- The lowest piece of a 5 mL air-displacement pipette: it carries the tip and encloses the piston. x runs up from its lower end.
- Tip: fits a cone 13 mm across at the end, 15 mm long, widening 0.05 mm per mm; pressed on with up to 30 N.
- Filter: fibre plug 11 x 20 mm, pushed in from below and pulled out by hand.
- Piston: 17 mm; its lower end moves between x = 59.5 and 86.
- Seal: O-ring 16.5 x 2 round the piston, kept in from above by a nose ending at x = 89.9, 19.1 mm across.
- Upper holder: internal thread 28 x 1 from x = 83 to 90.4, end face at x = 83, 32 mm across.
- Ejector tube: slides outside, bore 14.4 mm at x = 15, 15.5 mm at x = 36.
- Unscrewed by gloved hands; steam at 121 °C for 20 minutes.
- 10,000 a year.

Repeated steam cycles and a thread that is undone by hand lead to PVDF, moulded with the thread formed in the tool.

The O-ring's gland is 20.4 mm across: (20.4 - 17)/2 = 1.7 mm, so the 2 mm ring is squeezed 15%. Its floor at x = 87.5 leaves 2.4 mm below the nose. The mouth flares 0.3 mm to ease the ring in.

The piston bore starts 17.4 mm wide and widens upward, so only the seal touches the piston. Below it the passage narrows to about 9 mm. The filter bore is 10.3 mm at its shoulder, 13 mm deep, so 7 mm of the plug stays out to be gripped.

Just above the cone's lead-in, 30 N acts on about 45 mm², or 0.7 MPa. A ring groove separates the gland from the threaded skirt and thins both. Ten flutes give the fingers a grip. The bulge just below the groove is still over 5 mm thick, which lengthens cooling.

The model, in FreeCAD:

```python
"""Lower holder."""

import math

import FreeCAD as App
import Part
from FreeCAD import Vector

PISTON_D = 17
CONE_D, CONE_L, CONE_TAPER, CONE_LEAD = 13, 15, 0.05, 0.6
FILTER_D, FILTER_L, FILTER_OUT = 11, 20, 7
JOINT_X, JOINT_THREAD, GLAND_X, GLAND_L, GLAND_D = 83, 28, 87.5, 2.9, 20.4
GLAND_TOP = GLAND_X + GLAND_L
GLAND_LEAD = (0.3, 0.7)  # eases the gland's mouth over the O-ring: on the radius, long
FLUTES = 10

ORIGIN, AXIS_X, AXIS_Y = Vector(0, 0, 0), Vector(1, 0, 0), Vector(0, 1, 0)


def holder_rib(thin_end, thick_end):
    """A straight rib between two places (x, radius) on a holder's skin."""
    sections = []
    for (x, r), wide in ((thin_end, 0.7), (thick_end, 1.2)):
        w = wide / 2
        sections.append(Part.makePolygon([Vector(x, -w, r - 1), Vector(x, w, r - 1), Vector(x, w, r), Vector(x, -w, r), Vector(x, -w, r - 1)]))
    return Part.makeLoft(sections, True, True)


bore, seat, cone = PISTON_D / 2 + 0.2, FILTER_L - FILTER_OUT, (CONE_D + CONE_L * CONE_TAPER) / 2

# a round-ended cutter, lying along X
r = 6.4 / 2
d = r * math.sqrt(0.5)
flute_profile = Part.Wire([
    Part.Arc(Vector(-10 - r, 0, 0), Vector(-10 - d, 0, d), Vector(-10, 0, r)).toShape(),
    Part.LineSegment(Vector(-10, 0, r), Vector(10, 0, r)).toShape(),
    Part.Arc(Vector(10, 0, r), Vector(10 + d, 0, d), Vector(10 + r, 0, 0)).toShape(),
    Part.LineSegment(Vector(10 + r, 0, 0), Vector(-10 - r, 0, 0)).toShape(),
])
flute = Part.Face(flute_profile).revolve(ORIGIN, AXIS_X, 360)
flute = flute.rotated(ORIGIN, AXIS_Y, -2.5).translated(Vector(68.5, 0, 15.8))

skin = Part.BSplineCurve()
skin.interpolate(
    Points=[Vector(x, y, 0) for x, y in ((45, 7.2), (52, 7.9), (60, 10.3), (67, 11.9), (74, 13.2), (82, 15.7))],
    InitialTangent=Vector(1, 0.01, 0),
    FinalTangent=Vector(1, 0.3, 0),
)
outline = Part.makePolygon([Vector(x, y, 0) for x, y in (
    (82, 15.7), (JOINT_X, 15.7), (JOINT_X, JOINT_THREAD / 2), (GLAND_TOP - 0.9, JOINT_THREAD / 2), (GLAND_TOP - 0.9, 12.4), (80, 12.25), (80, 11.25), (GLAND_TOP - 0.1, 11.1), (GLAND_TOP - 0.1, GLAND_D / 2 + GLAND_LEAD[0]),
    (GLAND_TOP - 0.1 - GLAND_LEAD[1], GLAND_D / 2 + 0.03), (GLAND_X, GLAND_D / 2), (GLAND_X, bore + 0.26), (59.3, bore), (48, 4.55), (seat, 4.9), (seat, FILTER_D / 2 - 0.35), (0.5, FILTER_D / 2 - 0.23), (0, FILTER_D / 2),
    (0, CONE_D / 2 - 0.25), (CONE_LEAD, CONE_D / 2), (CONE_L, cone), (45, 7.2),
)])
holder = Part.Face(Part.Wire([skin.toShape()] + outline.Edges)).revolve(ORIGIN, AXIS_X, 360)

rib = holder_rib((45.5, 7.1), (61, 10.45))
ribs = [rib.rotated(ORIGIN, AXIS_X, (k + 0.5) * 360 / FLUTES) for k in range(FLUTES)]  # ribs on the neck
flutes = [flute.rotated(ORIGIN, AXIS_X, k * 360 / FLUTES) for k in range(FLUTES)]
holder = holder.multiFuse(ribs).cut(flutes)

result = holder
Part.show(result)
```
